Two parallel shafts in a robot's wrist, 105 mm apart, must turn at the same speed in opposite directions. One identical gear on each does it, so 3,000 are needed a year.

1. Each shaft ends in a seat ground to 20.02 mm, 15.5 mm long, with a 6 × 6 mm key. Behind the seat is a 25 mm shoulder.
2. A washer and an M5 end screw draw the gear against that shoulder.
3. Each gear runs in a round well of 118 mm diameter. The shoulder stands 2 mm above its floor, and the cover is 22 mm above the shoulder. Washer and screw need 4 mm of that.
4. Torque is 37 N·m at the motor's peak, speed up to 2,800 rpm, in both directions.
5. Grease lubrication; no servicing between overhauls.

Equal speeds at 105 mm centres mean a pitch diameter of 105 mm: module 2.5 with 42 teeth. Over the tips that is 110 mm, which leaves 4 mm all round in the well.

The tooth force is 37 / 0.0525 = 705 N. On a face of 16 mm it bends the teeth with 705 / (16 × 2.5 × 0.39) = 45 MPa. Strength is ample. Wear matters more, because the teeth run at 15 m/s in grease, so the gear is 16MnCr5, case-hardened. How warm the grease gets has to be tested.

The blank is a plain disc turned from bar, without a hub, and hobbed. At 16 mm it is 0.5 mm longer than the shaft's seat, so the washer clamps the gear before it meets the shaft. The bore is ground to 20 mm after hardening. It is 0.02 mm tight on the seat and goes on warm. The broached keyway backs up that fit.

At an overhaul the gear has to come off. The fit holds it with about 0.12 × 100 MPa × π × 20 × 15 = 11 kN, and the 4 mm round it and 2 mm behind it are too little for a puller's claws. So it has two M8 threads right through, opposite each other on a 60 mm circle, tapped before hardening and masked from carburising. With the end screw and washer out, the puller's bridge presses on the shaft's end, and each of its two screws pulls 5.5 kN, about a quarter of what an M8 of class 8.8 bears. They go no deeper than the gear's 16 mm: against the floor of the well they would load the shaft's bearings.

The part in CadQuery (millimetres):

```python
"""Cross gear."""

import math
import cadquery as cq

KEYS = {20: (6, 6, 3.5)}  # DIN 6885-1 by shaft: width, height, depth in the shaft
BACKLASH = 0.12


def polar(radius, angle):
    return radius * math.cos(math.radians(angle)), radius * math.sin(math.radians(angle))


def half_tooth(module, teeth, radius, play=BACKLASH):
    """Half the angle that an involute tooth of 20 degrees covers at a radius."""
    pitch_r, involute = module * teeth / 2, lambda a: math.tan(a) - a
    base_r = pitch_r * math.cos(math.radians(20))
    return (math.pi * module / 2 - play) / (2 * pitch_r) + involute(math.radians(20)) - involute(math.acos(min(base_r / radius, 1)))


def toothed(module, teeth, play=BACKLASH):
    """The outline of a spur gear, with a tooth on +x."""
    pitch_r = module * teeth / 2
    root, tip = pitch_r - 1.25 * module, pitch_r + module
    flank = [(r, math.degrees(half_tooth(module, teeth, r, play))) for r in (root, pitch_r - 0.6 * module, pitch_r, pitch_r + 0.5 * module, tip)]
    gear = cq.Workplane("XY").moveTo(*polar(root, -flank[0][1]))
    for k in range(teeth):
        a = 360 * k / teeth
        rising, falling = [polar(r, a - h) for r, h in flank], [polar(r, a + h) for r, h in reversed(flank)]
        gear = (
            gear.spline(rising[1:], includeCurrent=True)
            .threePointArc(polar(tip, a), falling[0])
            .spline(falling[1:], includeCurrent=True)
            .threePointArc(polar(root, a + 180 / teeth), polar(root, a + 360 / teeth - flank[0][1]))
        )
    return gear.close()


module, teeth, length, bore = 2.5, 42, 16, 20
width, height, depth = KEYS[bore]
d, circle = 8, 60  # M8: drilled 6.8, tapped before hardening and masked from carburising

gear = (
    toothed(module, teeth)
    .extrude(length)
    .faces(">Z")
    .workplane(origin=(0, 0, 0))
    .hole(bore)
    .edges(cq.selectors.RadiusNthSelector(0))
    .chamfer(0.5)
)

# The slot in the hub, on +x
keyway = cq.Workplane("XY").box(bore / 2 + height - depth + 0.3, width, length, centered=(False, True, False))

# square to the keyway, and drawn at the thread's outside diameter
puller = cq.Workplane("XY").pushPoints([(0, circle / 2), (0, -circle / 2)]).circle(d / 2).extrude(length)

result = gear.cut(keyway).cut(puller)
```
